On the shaft of a servo motor sits a pinion that drives a welding table's gear. Heights are from the motor's mounting face. The shaft is 19 mm in diameter and 35 mm long, with a 6 mm key standing 2.5 mm proud and an M5 thread in its end. The gear has 86 teeth of module 1.25, lies between 57 and 69 mm, and its axis is 64.375 mm away. Between motor and gear, from 8 to 15 mm, a lip seal for a 30 mm shaft keeps grease out of the motor; the pinion is pushed in through it, in a housing bore of 33 mm. Peak torque is 9.1 N m, reversing, at about 2,200 rpm. 200 a year.

Seventeen teeth fit the centre distance and are about the fewest that 20° teeth allow without undercut. Their 23.75 mm tips pass the 30 mm seal without cutting its lip. They run from 56 to 70 mm, 1 mm past the gear on each side.

A 30 mm sleeve fits over the shaft, and its ground outside is the seal's track. Between sleeve and teeth a 17.5 mm neck, just under the root diameter, lets the hob run out. At peak the tooth force of 910 N bends it with 910 × 23 mm, about 40 MPa.

The shaft's end thread holds the pinion through a 5.5 mm hole, with the head in a counterbore in the toothed end. Under the head goes a bonded seal washer, 9 mm across and 1 mm thick; without it grease would creep down the hole and out along the keyway, behind the lip seal. The 5 mm head then stands 0.5 mm out of its 5.5 mm counterbore. The keyway is 26 mm long and ends in a 26 mm groove, where the slotting tool runs out. I use 16MnCr5, case-hardened for the teeth and the seal track alike.

The part in build123d (millimetres):

```python
"""Pinion. The neck lets the hob run out; the sleeve is the lip seal's track."""

import math
from collections import namedtuple
from build123d import *

LEAD = 0.8                      # lead-in chamfer
CLEARANCE = {3: 3.4, 4: 4.5, 5: 5.5, 6: 6.6, 8: 9, 10: 11}
COUNTERBORE = {5: (10, 5.5), 8: (14, 9), 10: (18, 11)}          # diameter, depth
Servo = namedtuple("Servo", "size length flange pilot pilot_h pcd screw shaft shaft_l end_screw rotor power_at encoder_at plug plug_pitch")
TABLE_SERVO = Servo(80, 180, 8, 70, 3, 90, 6, 19, 35, 5, 42, 106, 164, 22, 1)                   # 80 mm flange, M22 power socket
KEY_W = 6
KEYWAY_DEPTH = 2.8
MODULE = 1.25
PINION_TEETH = 17
BACKLASH = 0.07
GEAR_Z = 20
GEAR_W = 12
MOTOR_Z = -37
PINION_SLEEVE_D, PINION_SLEEVE, PINION_NECK_D, PINION_KEYWAY = 30, (5, 40), 17.5, 26    # z from the motor's face
PINION_RELIEF_D = 26            # the keyway's slotting tool runs out into this groove
PINION_FACE = (GEAR_Z - 1 - MOTOR_Z, GEAR_Z + GEAR_W + 1 - MOTOR_Z)
UP = (Align.CENTER, Align.CENTER, Align.MIN)
DOWN = (Align.CENTER, Align.CENTER, Align.MAX)


def polar(radius, angle):
    return radius * math.cos(math.radians(angle)), radius * math.sin(math.radians(angle))


def from_below(spots, z):
    return [Pos(x, y, z) * Rot(180, 0, 0) for x, y in spots]


def counterbored_hole(size, depth=None):
    diameter, usual = COUNTERBORE[size]
    CounterBoreHole(CLEARANCE[size] / 2, diameter / 2, depth or usual)


def seat(diameter, depth, lead=LEAD):
    """A bore with its lead-in."""
    Cylinder(diameter / 2, depth, align=DOWN, mode=Mode.SUBTRACT)
    Cone(diameter / 2, diameter / 2 + lead, lead, align=DOWN, mode=Mode.SUBTRACT)


def gear_outline(teeth):
    """Involute teeth of 20 degrees, the first on +X."""
    pitch_r = MODULE * teeth / 2
    base_r, tip_r, root_r = pitch_r * math.cos(math.radians(20)), pitch_r + MODULE, pitch_r - 1.25 * MODULE
    foot_r = max(base_r, pitch_r - 0.85 * MODULE)

    def half_tooth(r):
        involute = lambda at: math.tan(a := math.acos(min(base_r / at, 1))) - a
        return math.degrees((math.pi * MODULE / 2 - BACKLASH) / (2 * pitch_r) + involute(pitch_r) - involute(r))

    with BuildSketch() as outline:
        with BuildLine():
            for k in range(teeth):
                at, step = 360 * k / teeth, 360 / teeth
                rising, falling, following = ([polar(r, mid + way * half_tooth(r)) for r in (foot_r, pitch_r, tip_r)] for mid, way in ((at, -1), (at, 1), (at + step, -1)))
                ThreePointArc(*rising)
                ThreePointArc(rising[2], polar(tip_r, at), falling[2])
                ThreePointArc(*falling)
                ThreePointArc(falling[0], polar(root_r, at + step / 2), following[0])
        make_face()
    return outline.sketch


with BuildPart() as part:
    with Locations((0, 0, PINION_SLEEVE[0])):
        Cylinder(PINION_SLEEVE_D / 2, PINION_SLEEVE[1] - PINION_SLEEVE[0], align=UP)
    chamfer(part.edges().filter_by(GeomType.CIRCLE), LEAD)
    with Locations((0, 0, PINION_SLEEVE[1])):
        Cylinder(PINION_NECK_D / 2, PINION_FACE[0] - PINION_SLEEVE[1], align=UP)
    extrude(gear_outline(PINION_TEETH).moved(Pos(0, 0, PINION_FACE[0])), PINION_FACE[1] - PINION_FACE[0], dir=(0, 0, 1))
    with Locations(*from_below([(0, 0)], PINION_SLEEVE[0])):
        seat(TABLE_SERVO.shaft, TABLE_SERVO.shaft_l - PINION_SLEEVE[0])
    with Locations((0, 0, PINION_SLEEVE[0])):
        Box(TABLE_SERVO.shaft / 2 + KEYWAY_DEPTH, KEY_W, PINION_KEYWAY, align=(Align.MIN, Align.CENTER, Align.MIN), mode=Mode.SUBTRACT)
    with Locations((0, 0, TABLE_SERVO.shaft_l)):
        Cylinder(PINION_RELIEF_D / 2, TABLE_SERVO.shaft_l - PINION_SLEEVE[0] - PINION_KEYWAY, align=DOWN, mode=Mode.SUBTRACT)
    with Locations((0, 0, PINION_FACE[1])):
        counterbored_hole(5)

result = part.part
```
